In a turbomolecular pump, a smooth drum below the blades drags gas down to the backing line. This fixed ring surrounds the drum and guides the gas. Heights are from the drum's lower rim.

- Drum: 80 mm across, 38 mm high, 60,000 rpm anticlockwise seen from above. It grows 0.15 mm in radius and can shift about 0.1 mm sideways.
- Pump against 200 Pa below.
- A blade row, 104 mm across, turns from 38 to 41 mm up.
- Housing: 92 mm bore, its top face at 35.5 mm, with a 3.5 mm chamfer between them.
- Casing bore round the top: 112 mm.
- Two half-discs, 108.4 mm across and 0.5 mm thick, lie on this ring at 42 mm.
- The next ring presses on their rims with 8 kN. Its skirt, 109.7 mm inside, reaches down to 41 mm and must be centred.
- 1,000 a year, made without trapped gas pockets.

At 200 Pa a molecule travels only about 0.03 mm between collisions, so the gas has to be dragged along a wall. The drum's surface moves at π × 0.08 × 1,000 = 251 m/s. Eighteen left-handed grooves turn that motion into a downward push.

The grooves are 4 mm wide along the axis, on a 100 mm lead. They are 3 mm deep above and 1.5 mm below, because the gas takes less room as it is compressed. The 81 mm bore leaves a 0.5 mm gap; growth and sideways shift take 0.25 mm of it.

The ring is turned from 6061-T6 and the grooves are chased on the lathe. They run out at both ends, where 25° countersinks keep the lands from ending in feather edges.

The collar's bore widens to 105.4 mm round the blade row, 0.7 mm from its tips. On top, a 0.4 mm recess locates the half-discs. They stand 0.1 mm proud, so the next ring clamps them. A 109.6 mm step centres its skirt.

The part in CadQuery (millimetres):

```python
"""Drag stator."""

from math import radians, tan
import cadquery as cq

PLAY = 0.05
SLIP = 0.02
FINE_EDGE = 0.3
EDGE = 0.5
SPIGOT_H = 6.5
COVER_H = 18
BASE_H = 56
MIDDLE_H = 33
SLEEVE_R, GUSSET = 46, 3
STACK_R = 56
ROW_H = 3
BLADE_GAP = 1
DRUM_R = 40
DRUM_H = 38
STATOR_STEP = 54.8
SPACER_BORE_R, STATOR_R, STATOR_SEAT, NEST, NEST_PLAY = 52.7, 54.3, 0.4, 1, 0.2
DRAG_GAP, DRAG_L, DRAG_STARTS, DRAG_LEAD, DRAG_W = 0.5, 37, 18, 100, 4
DRAG_DEPTHS, DRAG_STEP_Z = (1.5, 3), 20
DRAG_MOUTH = 25  # the bore's ends are countersunk at this slope, so that the lands don't end in feather edges
BASE_Z = COVER_H
MIDDLE_Z = BASE_Z + BASE_H
CASING_Z = MIDDLE_Z + MIDDLE_H
ROTOR_Z = MIDDLE_Z + 4
DRAG_Z = ROTOR_Z + DRUM_H - BLADE_GAP - DRAG_L
STATOR_Z = ROTOR_Z + DRUM_H + ROW_H + BLADE_GAP


def revolved(*points):
    return cq.Workplane("XZ").polyline(points).close().revolve(360, (0, 0, 0), (0, 1, 0))


def make_drag_blank():
    """The drag stator before its grooves are cut."""
    bore, seat, top = DRUM_R + DRAG_GAP, CASING_Z + SPIGOT_H - DRAG_Z, STATOR_Z - DRAG_Z
    sleeve, rim = SLEEVE_R - SLIP, STACK_R - PLAY
    shoulder, lip = top - NEST - NEST_PLAY, top + STATOR_SEAT
    low_mouth, high_mouth = (depth + FINE_EDGE for depth in DRAG_DEPTHS)
    slope = tan(radians(DRAG_MOUTH))
    return revolved(
        (bore + low_mouth, 0),
        (sleeve - EDGE, 0),
        (sleeve, EDGE),
        (sleeve, seat - GUSSET),
        (sleeve + GUSSET, seat),
        (rim, seat),
        # the step that centres the next ring
        (rim, shoulder - FINE_EDGE),
        (rim - FINE_EDGE, shoulder),
        (STATOR_STEP, shoulder),
        (STATOR_STEP, lip - FINE_EDGE),
        (STATOR_STEP - FINE_EDGE, lip),
        # a recess that locates the two halves
        (STATOR_R, lip),
        (STATOR_R, top),
        (SPACER_BORE_R, top),
        (SPACER_BORE_R, DRAG_L),
        (bore + high_mouth, DRAG_L),
        (bore, DRAG_L - high_mouth * slope),
        (bore, low_mouth * slope),
    )


shallow, deep = (DRUM_R + DRAG_GAP + depth for depth in DRAG_DEPTHS)
helix = cq.Wire.makeHelix(
    DRAG_LEAD, DRAG_L + 3 * DRAG_W, DRUM_R, center=cq.Vector(0, 0, -2 * DRAG_W), lefthand=True
)
groove = (
    cq.Workplane("XZ")
    .moveTo(DRUM_R, -2 * DRAG_W)
    .rect(SLEEVE_R - DRUM_R, DRAG_W, centered=False)
    .sweep(cq.Workplane(obj=helix), isFrenet=True)
    .intersect(
        revolved((0, -1), (shallow, -1), (shallow, DRAG_STEP_Z), (deep, DRAG_STEP_Z), (deep, DRAG_L + 1), (0, DRAG_L + 1))
    )
)

body = make_drag_blank()
for i in range(DRAG_STARTS):
    body = body.cut(groove.rotate((0, 0, 0), (0, 0, 1), i * 360 / DRAG_STARTS))

result = body
```
